A motor controller for an 18 V saw sheds about 25 W, most of it under a third of its board. The board lies in an aluminium tray that is its heat sink. Something has to go between them.

- Board: 49 × 66 mm, flat underneath, with live copper in places.
- Tray floor: 50.2 × 67.2 mm inside, with corners of 1.1 mm radius.
- Liquid potting is poured over the board afterwards and holds it down.

The layer must insulate up to 21 V everywhere, even if the board lies off centre, and cost the board no more than 10 K. It has to fill the small unevenness of a cast floor, and survive heat and vibration for the saw's life. It is laid in by hand, 100,000 times a year.

It has to pass heat but not current, and to be soft enough to follow a cast surface. Silicone sheet does all three, and comes ready to cut on a steel-rule die.

I take 0.5 mm. With a grade of 1.5 W/m K and a third of the board's 3,234 mm², the resistance is 0.0005 / (1.5 × 0.00108) = 0.31 K/W, so 25 W costs about 8 K. Twice the thickness would cost 15 K and fail.

That sum holds only if the pad touches fully on both faces. An air film of 0.003 mm under the hot third would add 0.11 K/W, or nearly 3 K, and break the limit, and liquid potting doesn't press the board down. So the grade must be tacky on both faces, and the board is pressed down firmly all over before the potting is poured.

The pad is 50 × 67 mm, half a millimetre larger than the board on every side, so a board laid slightly off centre still has insulation under its edge. It clears the tray's walls by 0.1 mm, which also centres it without any marks. The corners are rounded 1 mm to lie in those of the tray. It has no holes, since the potting holds the board.

The model, in CadQuery:

```python
"""Thermal pad."""

import cadquery as cq

BOARD_EDGE = (-24.5, -28, 24.5, 38)
PAD_T = 0.5

thickness = PAD_T
margin = 0.5

x0, z0, x1, z1 = BOARD_EDGE
plate = (
    cq.Workplane("XY", origin=((x0 + x1) / 2, -(z0 + z1) / 2, 0))
    .rect(x1 - x0 + 2 * margin, z1 - z0 + 2 * margin)
    .extrude(thickness)
    .edges("|Z")
    .fillet(2 * margin)
)

result = plate
```
